Link between the pull tab above an SFP+ plug and the release slider below it, passing round the cable's boot. Sizes in mm; x outward from the stop face, z up from the underside.

- Tab: held on a cross bar centred at x 6, z 10.05, above a nose whose top is z 8.65.
- Slider: can be gripped on both flanks near y ±5.25, z −0.1 to 0.8, x 1.6 to 3.9. Its body is only 6.6 long and must not tip.
- Boot flange to pass: 10.8 wide, z 0.9 to 7.5, x 7.5 to 8.4.
- Free tracks in the shell: 1.4 wide at y ±5.25, back to x −24.8, roof z 1.5 at that end.
- Neighbouring plugs at 14.25 pitch.
- Pull 30 N outward on the bar; travel 2.7.
- Must join the slider without welding.
- Quantity: 200,000 a year.

A wire can go round the boot in the narrow gap between ports, so I bend one length of stainless spring wire.

The bar stands 10.15 mm above the lower legs, so 30 N bends each leg with 15 x 10.15 = 152 N·mm. At 1.2 mm diameter the stress is 900 MPa; at 1.0 mm it would be 1,550 MPa, near yield. The 1.2 mm wire leaves 0.1 mm a side in the tracks, and the bail is 13.8 mm wide overall.

The same moment would tip the short slider. The legs therefore run back to x −24.5 and bear in the tracks 26 mm behind the slider's grip, where 305 / 26 = 12 N in all balances the moment. That does not keep the slider quite level, for the wire bows: at 30 N its slope at the grip is 152 x 26 / (3 x 190,000 x 0.102) = 0.068 rad, or 4°. The shell above the slider and the latch clip's floor below it, with 0.15 mm of play in all over 2.85 mm of length, stop it at about 3°.

A joggle 0.9 mm high in each leg snaps into the slider's flank and carries the pull. Every bend has the same 1.6 mm radius, for one bending tool, and the ends are chamfered 0.2 mm so they slide without digging in.

The model, in CadQuery:

```python
"""Bail."""

import cadquery as cq

WIRE_D, WIRE_R, WIRE_CHAMFER = 1.2, 1.6, 0.2
RUNNER_X, RUNNER_Y, RUNNER_Z, LEG_Z = -24.5, 5.25, 0.8, -0.1
JOGGLE = [(1.1, RUNNER_Y, RUNNER_Z), (2.1, RUNNER_Y, LEG_Z)]  # drives the slider, whose jaws it lies in
BAIL_HALF, BAR_X, BAR_Z = 6.3, 6.0, 10.05
BAIL = [(RUNNER_X, RUNNER_Y, RUNNER_Z), *JOGGLE, (9.6, 6.0, LEG_Z), (8.9, BAIL_HALF, 9.2), (BAR_X, BAIL_HALF, BAR_Z)]
BAIL_PATH = [(x, -y, z) for x, y, z in BAIL] + BAIL[::-1]

path = cq.Wire.makePolygon([cq.Vector(*p) for p in BAIL_PATH]).fillet(WIRE_R)

bail = (
    cq.Workplane("YZ", origin=BAIL_PATH[0])
    .circle(WIRE_D / 2)
    .sweep(cq.Workplane(obj=path))
    .faces("<X")
    .edges()
    .chamfer(WIRE_CHAMFER)
)

result = bail
```
